Pressing a pipette's plunger meets two stops, and this part makes both. It stands round a turning 5.5 mm spindle, above the floor of a fixed housing, from which all heights are taken. A spring on the floor, 10.2 mm outside, 8.4 mm inside and 10 mm long when fitted, pushes the part up with 9 N against a seat 11.2 mm high; the seat's bore is 8.8 mm, and a 10.6 mm pocket under it surrounds the part. The seat is a screw, which calibration moves up to 1 mm either way. With it at 11.2 mm, a 9 mm clip on the spindle must land on the part at 50.8 mm, then drive it down exactly 3 mm to a firm stop on the floor. A descending tube, 13.2 mm inside, surrounds the upper end. The clip brings up to 28 N. Height matters, since each 0.001 mm shifts the delivered volume by 0.6 µl, and laboratories vary in temperature. We make 20,000 pipettes a year.

Both stops depend on length, so one piece joins them: a tube 47.8 mm long whose top meets the clip at 50.8 mm and whose foot hangs 3 mm above the floor. A flange of 10.2 mm, 1.2 mm thick, sits between spring and seat and sets that height.

Glass-filled PBT grows about 0.025 mm per metre and kelvin. Over the 39.6 mm from the seat to the top that is 0.0010 mm, or under 1 µl a kelvin; unfilled plastic would move several times as much.

The foot is 8.2 mm across and centres the spring. Above the flange the tube starts at 8.6 mm, to slide in the seat's bore, and tapers for the mould. Its thinnest walls, at the two ends, are 0.9 mm, and 28 N there gives under 2 MPa.

The bore is drafted from both ends and narrowest 30 mm above the foot, where two core pins meet, still 0.1 mm clear of the spindle. The gate sits on a flat of the flange, clear of the neighbouring parts.

The model, in OpenSCAD:

```openscad
// Blow-out sleeve, drawn upright with z = 0 at its foot, 3 mm above the housing's floor.
// Its top is the first stop; its foot makes the second on that floor.
// It is glass-filled, so that warmth hardly moves the first stop

$fn = 96;
eps = 0.01;

STROKE = 16;
BLOW_OUT = 3;
TUBE_Z = 191.5;
GUIDE_Z = 151.5;
TUBE_FLOOR = [29.5, 32];
SPINDLE_D = 5.5;
GUIDE_FLOOR = 2;
TRIM_BORE = 8.8;
BLOW_SPRING_L = 10;
BLOW_FLANGE = 1.2;
BLOW_FLANGE_R = 5.1;
BLOW_GATE_FLAT = 4.5;
BLOW_WAIST = 30;
STOP_CLIP = [4, 9, 0.7];
BLOW_Z = GUIDE_Z + GUIDE_FLOOR + BLOW_OUT;
STOP_CLIP_Z = TUBE_Z + TUBE_FLOOR[0] - STOP_CLIP[2];
BLOW_SPRING = [0.9, 10.2, 3.5, 14.5, BLOW_SPRING_L];

flange = BLOW_SPRING_L - BLOW_OUT;
top = STOP_CLIP_Z - STROKE - BLOW_Z;
r = TRIM_BORE / 2 - 0.1;
foot = BLOW_SPRING[1] / 2 - BLOW_SPRING[0] - 0.1;
bore = SPINDLE_D / 2 + 0.1;

module sleeve() {
    rotate_extrude()
        polygon([
            [bore + 0.3, 0],
            [foot - 0.07, 0],
            [foot, flange],
            [BLOW_FLANGE_R, flange],
            [BLOW_FLANGE_R, flange + BLOW_FLANGE],
            [r, flange + BLOW_FLANGE],
            [r - 0.37, top],
            [bore + 0.18, top],
            [bore, BLOW_WAIST],
        ]);
}

// it keeps the gate clear of the pocket round the flange
module gate_flat() {
    translate([BLOW_GATE_FLAT, -4, flange - eps])
        cube([2, 8, BLOW_FLANGE + 2 * eps]);
}

difference() {
    sleeve();
    gate_flat();
}
```
